Please design the outer half of a clamp that holds cables along a robot's lower arm. The inner half, a saddle, is settled.

Datum: centre of the conduit, in the joint plane between the halves; x across the arm, y away from it.

- Saddle: 10 mm wide along the conduit, flat on top from x = −48 to +68.
- Conduit: soft and corrugated, 56 mm outside, held in a round 58 mm opening, half of it in the saddle.
- Tool lines: a bundle 11.5 mm thick in an 11.5 mm opening at x = 55, also halved.
- Threads: two M5 in the arm at x = ±41, 36 mm below the joint plane. The screws pass through both halves.

The arm swings at 175°/s, and neither line may work loose or chafe. The clamp is in full view, in sanding dust. Three per robot, 1,200 a year.

Both lines have to be gripped by one piece under two screws, so the band spans from the conduit to the small bundle. I mill it from 6061 flat bar, 10 mm wide like the saddle, drill the screw holes on edge and anodise it.

Over the conduit the band follows the bore as an arch and is 6 mm thick at the crown. The ears on each side are 12 mm high. With an M5 × 60 screw this leaves 60 − 36 − 12 = 12 mm in the arm's thread, more than twice the screw's diameter. The corner between arch and ear has a radius of only 4.2 mm, so it ends just before the screw head and the head sits flat.

The longer ear carries half of the 11.5 mm eye, with 6.25 mm of metal above it. Its outer corner is rounded to 8 mm.

Without rubber the band grips neither line. It closes flat on the saddle, so the bare conduit has 58 − 56 = 2 mm of play and the bare bundle is not squeezed at all. I therefore wrap each line in a rubber strip 16 mm wide: 2 mm thick on the conduit (56 + 4 = 60 mm in 58) and 0.5 mm thick on the bundle (11.5 + 1 = 12.5 mm in 11.5). The rubber and the soft lines inside it give way by these 2 mm and 1 mm as the screws close the halves. Each strip stands (16 − 10) / 2 = 3 mm out of the clamp on both sides. That makes six strips per robot.

Sharp edges would chafe the lines where they leave the clamp, so both openings have a 1 mm radius on both sides. This leaves 10 − 2 = 8 mm of the width to grip. The saddle's edges are still sharp; I ask its designer for the same 1 mm radius there.

CAD program (FreeCAD, mm):

```python
"""Clamp band."""

import math
import FreeCAD as App
import Part
from FreeCAD import Vector

CLEARANCE = {5: 5.5}  # ISO 273 medium

CONDUIT_D, HOSE_EYE_D, HOSE_EYE_AT = 58, 11.5, 55
CLAMP_THICK, CLAMP_ENDS, CLAMP_EAR, CLAMP_CROWN = 10, (-48, 68), 12, 35
OPENING_EDGE = 1  # radius where the lines leave the clamp; each is wrapped in a rubber strip, 2 thick on the conduit and 0.5 on the bundle
BAND_OUTLINE = [(CLAMP_ENDS[0], 0, 1), (CLAMP_ENDS[1], 0, 1), (CLAMP_ENDS[1], CLAMP_EAR, 8), (CLAMP_CROWN - 1, CLAMP_EAR, 4.2), (CLAMP_CROWN - 12, CLAMP_CROWN, 34),
                (12 - CLAMP_CROWN, CLAMP_CROWN, 34), (1 - CLAMP_CROWN, CLAMP_EAR, 4.2), (CLAMP_ENDS[0], CLAMP_EAR, 2)]
BAND_HOLES = [(41, CLAMP_THICK / 2), (-41, CLAMP_THICK / 2)]


def corners(outline):
    """For each corner (a, b, radius) of an outline: where its arc starts, its middle and its end."""
    for before, here, after in zip(outline[-1:] + outline[:-1], outline, outline[1:] + outline[:1]):
        tip = Vector(here[0], here[1], 0)
        back = (Vector(before[0], before[1], 0) - tip).normalize()
        on = (Vector(after[0], after[1], 0) - tip).normalize()
        half = back.getAngle(on) / 2
        run = here[2] / math.tan(half)
        yield tip + back * run, tip + (back + on).normalize() * (here[2] / math.sin(half) - here[2]), tip + on * run


def rim(outline):
    arcs = list(corners(outline))
    edges = []
    for arc, following in zip(arcs, arcs[1:] + arcs[:1]):
        edges.append(Part.Arc(*arc).toShape())
        edges.append(Part.LineSegment(arc[2], following[0]).toShape())
    return Part.Wire(edges)


half = Part.Face(rim(BAND_OUTLINE)).extrude(Vector(0, 0, CLAMP_THICK))
half = half.cut(Part.makeCylinder(CONDUIT_D / 2, CLAMP_THICK))
half = half.cut(Part.makeCylinder(HOSE_EYE_D / 2, CLAMP_THICK, Vector(HOSE_EYE_AT, 0, 0)))
for x, z in BAND_HOLES:
    half = half.cut(Part.makeCylinder(CLEARANCE[5] / 2, CLAMP_EAR, Vector(x, 0, z), Vector(0, 1, 0)))

openings = [e for e in half.Edges if isinstance(e.Curve, Part.Circle) and round(e.Curve.Radius, 2) in (CONDUIT_D / 2, HOSE_EYE_D / 2)]
result = half.makeFillet(OPENING_EDGE, openings)
Part.show(result)
```
